Two people lift a 35 kg bench instrument by openings in its side walls, one on each side. Each opening is 100 mm long, level, and 40 mm high with 8 mm corners, in painted steel sheet 1.2 mm thick. This part sits behind the opening, gives the fingers a closed space and keeps them from the cables inside. Taking the inner face of the side wall as datum, the next wall is 24.3 mm further in and must not be touched. The lift puts 172 N upwards on each part. The instrument is used indoors and wiped with damp cloths. Make 600 a year.

The side wall is painted steel sheet, so the simplest partner is a box of the same 1.2 mm steel that can be welded to it and coated with it. At 600 a year a laser-cut and bent blank needs no tool of its own, where a drawn cup would.

The inside is 100 x 40 mm, the size of the opening, so no ledge catches the fingers along its sides. The box is 21 mm deep outside. That leaves 3.3 mm to the next wall and gives the fingers 21 mm, counted from the outer face of the side wall.

All four walls are bent up from the floor at an inside radius of 1.2 mm. The corners are relieved for the lowest 3.6 mm, where the bends would meet. Above that the short walls stand between the long ones with 0.2 mm of play. The long upper wall takes the lift and passes it to the side wall through the weld round the mouth.

CAD program (OpenSCAD, mm):

```openscad
/* Pocket, drawn lying on its floor. z = 0 is the floor's outer face, towards the next wall;
   the rim at z = 21 meets the inner face of the side wall. x runs along the opening, y up its height. */

$fn = 96;

T = 1.2;
POCKET_L = 100;
POCKET_W = 40;
POCKET_DEPTH = 21;
eps = 0.01;

x = POCKET_L / 2 + T;
y = POCKET_W / 2 + T;
h = POCKET_DEPTH;

function span(half, middle = 0) = [middle - half, middle + half];

module block(x, y, z) {
    translate([min(x), min(y), min(z)])
        cube([abs(x[1] - x[0]), abs(y[1] - y[0]), abs(z[1] - z[0])]);
}

// An upright rectangle on the x axis with its two lower corners rounded.
module trough(half, height, r) {
    hull() {
        for (s = [-1, 1])
            translate([s * (half - r), r])
                circle(r);
        translate([-half, r])
            square([2 * half, height - r]);
    }
}

// A bent strip of sheet; reach is its extent along the bends.
module folded(half, reach, t = T, r = T) {
    linear_extrude(height = reach, center = true)
        difference() {
            trough(half, h, r + t);
            translate([0, t])
                trough(half - t, h - t + eps, r);
        }
}

union() {
    rotate([90, 0, 0])
        folded(x, 2 * (y - 3 * T));
    rotate([90, 0, 90])
        folded(y, 2 * (x - 3 * T));
    for (s = [-1, 1]) {
        block(span(x), [s * y, s * (y - T)], [3 * T, h]);
        block([s * x, s * (x - T)], span(y - T - 0.2), [3 * T, h]);
    }
}
```
